Job: join a drone's leg to its skid, at right angles.

From the point where the two axes cross:
- The skid, a 20 ±0.1 mm tube, runs through. It has a 3.4 mm cross hole at the crossing.
- The leg, a 20 ±0.1 mm tube with a 1 mm wall, ends 16 mm up and must rest on something there. It has a 3.4 mm cross hole at 34 mm.
- Both holes run square to the two tubes.
- Along the skid there is room for 30 mm each way, before a foam sleeve begins. Up the leg there is room for 60 mm.

In a 3 g landing the skid pushes up with 294 N. The leg leans 22°, so 273 N of that runs along it and 110 N across. Wet fields, fertiliser and sun. 800 a year, at low cost.

At 800 a year a mould pays, and a moulded tee needs no machining. PA6-GF30 is stiff enough, and it parts in the plane of the two tubes. Three slides form the bores, so these have 0.6° of draft: 20.2 mm at the inner end, wider toward the mouths.

The leg rests on a ledge round a 17 mm throat. Its end bears on about 60 mm², so 273 N gives 4.6 MPa.

The body is 26.4 mm across round the skid and 40 long, inside the room there. The branch is 26 mm across and ends 46 mm up, which gives the leg 30 mm of socket. The walls round the two tubes are 2.6 to 3.1 mm, even enough to mould well.

Because the bores flare, the bolts fix the tubes, not the fit. Round pads, 30 mm apart over both faces, give bolt heads and nuts flat seats on the curved body.

The part in OpenSCAD (millimetres):

```openscad
// Skid tee, about the point where the two axes cross: the skid lies along x, up the leg is +y, and the bolts run along z.

$fn = 96;

CLEAR = 3.4;
PIPE_D = 20;
TEE_D = 26;
TEE_RUN = 40;
TEE_SEAT = 16;
TEE_BRANCH = 46;
TEE_BOLT = 34;
TEE_THROAT = 17;
TEE_PAD_D = 9;
TEE_PAD = 15;
TEE_DRAFT = 0.6;
MOULDED_BORE = 20.2;

module along_x() {
    rotate([0, 90, 0]) children();
}

module along_y() {
    rotate([-90, 0, 0]) children();
}

module at_bolts() {
    for (y = [0, TEE_BOLT])
        translate([0, y, 0]) children();
}

module pads() {
    for (side = [0, 1])
        mirror([0, 0, side])
            translate([0, 0, PIPE_D / 2])
                cylinder(h = TEE_PAD - PIPE_D / 2, r1 = TEE_PAD_D / 2, r2 = TEE_PAD_D / 2 - 0.4);
}

// The room for the tube that runs through along x, in two halves, and for the one that ends in the branch.
module tee_bores(bore, draft) {
    flare = TEE_RUN * tan(draft);

    along_x()
        rotate_extrude()
            polygon([
                [0, -TEE_RUN],
                [bore / 2 + flare, -TEE_RUN],
                [bore / 2, 0],
                [bore / 2 + flare, TEE_RUN],
                [0, TEE_RUN]
            ]);

    along_y()
        rotate_extrude()
            polygon([
                [0, 0],
                [TEE_THROAT / 2 - flare, 0],
                [TEE_THROAT / 2, TEE_SEAT],
                [bore / 2, TEE_SEAT],
                [bore / 2 + flare, TEE_SEAT + TEE_RUN],
                [0, TEE_SEAT + TEE_RUN]
            ]);
}

difference() {
    union() {
        along_x() cylinder(h = TEE_RUN, d = TEE_D + 0.4, center = true);
        along_y() cylinder(h = TEE_BRANCH, d = TEE_D);
        at_bolts() pads();
    }
    at_bolts() cylinder(h = 2 * TEE_D, d = CLEAR, center = true);
    tee_bores(MOULDED_BORE, TEE_DRAFT);
}
```
